This standing frame closes the gearbox inside a drum motor and ties it to the fixed shaft. Take z from the joint with the gear housing, x and y from the drum's axis, y up.

- Joint: four M6 threads at radius 38 mm, at 5, 62, 118 and 175 degrees; two 6 mm dowels at 33 and 147 degrees.
- Fixed shaft: 25.04 mm, 33 mm long, with an 8 x 7 x 28 key, entering from z = 76.
- Intermediate shaft at (-16.42, -27.38): needle bearing 18 mm outside, z 42.5 to 54.5.
- Output shaft at (16.97, -28.30): needle bearing 30 mm outside, z 59.5 to 75.5.
- Thrust washers up to 36 mm across bear at z = 42 and, on the output shaft, at z = 76.
- Wheels 53.1 and 52.8 mm across turn on these shafts below z = 41 and must dip in the oil.
- The drum round it is bored 121 mm.
- The output pinion's 2,500 N acts 11 mm beyond z = 76. Reaction torque is 113 N m.
- 1,000 a year.

The wheels hang below the axis and reach almost to the drum, so no wall can go round them. I put a half-round wall on the upper side and leave the bottom open to the oil. The wall follows a 38 mm radius, through the screws and dowels. It is 15 mm thick at the plate and tapers with 2 degrees of draft.

A plate 10 mm thick and 116 mm across joins the wall to one boss for all three bores. The boss rises to z = 76, which brings the large bearing close to the overhung pinion and leaves about 6 mm of iron round its seat. A snap-ring groove behind that seat sets the bearing's depth. A 3 mm pad under the plate gives the washers a machined face.

Sand casting makes this shape with little to cut away. The iron is ductile because the shaft is pressed and keyed into it. Bores, pad, joint and dowel holes are finished in one set-up, so the gear centres don't depend on re-clamping.

The part in CadQuery (millimetres):

```python
"""Gear cover."""

from math import acos, cos, degrees, radians, sin
import cadquery as cq

LIGHT_PRESS = 0.02
EDGE = 0.5
CLEAR = {4: 4.5, 5: 5.5, 6: 6.6}  # clearance holes
NEEDLE_CLIP = (31.2, 1.6, 1.5, -2.3, 7)  # lugless snap ring SB 30 behind the large needle bearing
SHAFT_D = 25
SHAFT_KEY = (8, 7, 28, 4, 3.3)
ROTOR_TEETH, FIRST_TEETH = (1, 11, 0.4, 20), (1, 49, -0.4, -20)
SECOND_CENTRES = 33.4
OUTPUT_TEETH, RING_TEETH = (1.5, 16, 0.6, 0), (1.5, 60, 0.6, 0)
SMALL_NEEDLE, LARGE_NEEDLE, NEEDLE_SUNK = (12, 18, 12), (22, 30, 16), 0.5  # seats for HK1212 (ISO 3245) and NK22/16 (ISO 1206)
DRAFT, CAST_R = 2, 2.5
COVER_L = 76
CHAMBER = 42
PLATE_D, PLATE_T, GATE_FLAT, PAD_H, PAD_R, COVER_BOSS_R, KEYWAY_BULGE = 116, 10, 56, 3, 18.5, 22, 6
WALL_R, WALL_T, WALL_ANGLES, DOWEL_ANGLES = 38, 15, (5, 62, 118, 175), (33, 147)
COVER_SCREW = 6
COVER_SINK = (12, 1.5)
DOWEL_D = 6
DOWEL_DEPTH = 9


def polar(r, angle):
    return r * cos(radians(angle)), r * sin(radians(angle))


def circle_of(r, angles):
    return [polar(r, a) for a in angles]


def pitch_r(teeth):
    return teeth[0] * teeth[1] / 2 / cos(radians(teeth[3]))


FIRST_CENTRES = pitch_r(ROTOR_TEETH) + pitch_r(FIRST_TEETH)
THIRD_CENTRES = pitch_r(RING_TEETH) - pitch_r(OUTPUT_TEETH)
SPREAD = degrees(acos((FIRST_CENTRES**2 + THIRD_CENTRES**2 - SECOND_CENTRES**2) / (2 * FIRST_CENTRES * THIRD_CENTRES)))
MIDDLE_ANGLE, OUTPUT_ANGLE = 270 - SPREAD / 2, 270 + SPREAD / 2
MIDDLE_AT, OUTPUT_AT = polar(FIRST_CENTRES, MIDDLE_ANGLE), polar(THIRD_CENTRES, OUTPUT_ANGLE)
FLOOR, PLATE_TOP = CHAMBER + PAD_H, CHAMBER + PAD_H + PLATE_T  # these and the next line count from the joint
NEEDLE_STOP = COVER_L - NEEDLE_SUNK - LARGE_NEEDLE[2]
SMALL_SEAT, LARGE_SEAT = (d - LIGHT_PRESS for d in (SMALL_NEEDLE[1], LARGE_NEEDLE[1]))


def holes(places, d, z, depth):
    """Holes from the face at z; a negative depth goes down."""
    return cq.Workplane("XY", origin=(0, 0, z)).pushPoints(places).circle(d / 2).extrude(depth)


def keyway(key, d, length):
    return cq.Workplane("XY").box(d / 2 + key[4], key[0], length, centered=(False, True, False))


def wall_outline(z):
    first, last = WALL_ANGLES[0], WALL_ANGLES[-1]
    middle = (first + last) / 2
    inner, outer = WALL_R - WALL_T / 2, WALL_R + WALL_T / 2
    (x1, y1), (x2, y2) = polar(WALL_R, first), polar(WALL_R, last)
    (dx1, dy1), (dx2, dy2) = polar(WALL_T / 2, first - 90), polar(WALL_T / 2, last + 90)
    return (
        cq.Workplane("XY", origin=(0, 0, z))
        .moveTo(*polar(outer, first))
        .threePointArc(polar(outer, middle), polar(outer, last))
        .threePointArc((x2 + dx2, y2 + dy2), polar(inner, last))
        .threePointArc(polar(inner, middle), polar(inner, first))
        .threePointArc((x1 + dx1, y1 + dy1), polar(outer, first))
        .close()
    )


def cover_casting():
    """The gear cover as cast: a plate with a half-round wall and a thrust pad below it, and the bearing boss above."""
    casting = (
        cq.Workplane("XY", origin=(0, 0, PLATE_TOP))
        .circle(PLATE_D / 2)
        .extrude(-PLATE_T, taper=DRAFT)
        .union(wall_outline(FLOOR).extrude(-FLOOR, taper=DRAFT))
    )
    for z, r, height in (FLOOR, PAD_R, -PAD_H), (PLATE_TOP, COVER_BOSS_R, COVER_L - PLATE_TOP):
        casting = casting.union(
            cq.Workplane("XY", origin=(0, 0, z))
            .polyline([(0, 0), MIDDLE_AT, OUTPUT_AT, (KEYWAY_BULGE, 0)])
            .close()
            .offset2D(r)
            .extrude(height, taper=DRAFT)
        )
    # the feet of the wall, pad and boss, inside the rim of the plate
    inside = PLATE_D / 2 - 1
    feet = cq.selectors.BoxSelector(
        (-inside, -inside, FLOOR - 0.1), (inside, inside, PLATE_TOP + 0.1), boundingbox=True
    )
    return casting.edges(feet).fillet(CAST_R)


cover = cover_casting().cut(
    cq.Workplane("YZ", origin=(GATE_FLAT, 0, 0)).rect(2 * PLATE_D, 2 * PLATE_D).extrude(PLATE_D)
)
for place, d in ((0, 0), SHAFT_D), (MIDDLE_AT, SMALL_SEAT), (OUTPUT_AT, LARGE_SEAT):
    cover = cover.cut(holes([place], d, 0, COVER_L))
cover = (
    cover.faces(">Z")
    .edges("%CIRCLE")
    .filter(lambda e: e.radius() < PAD_R)
    .chamfer(EDGE)
    .cut(holes([OUTPUT_AT], NEEDLE_CLIP[0], NEEDLE_STOP, -NEEDLE_CLIP[1]))
    .cut(keyway(SHAFT_KEY, SHAFT_D, COVER_L))
    .cut(holes(circle_of(WALL_R, WALL_ANGLES), CLEAR[COVER_SCREW], 0, PLATE_TOP))
    .cut(holes(circle_of(WALL_R, WALL_ANGLES), COVER_SINK[0], PLATE_TOP, -COVER_SINK[1]))
    .cut(holes(circle_of(WALL_R, DOWEL_ANGLES), DOWEL_D, 0, DOWEL_DEPTH))
)

result = cover
```
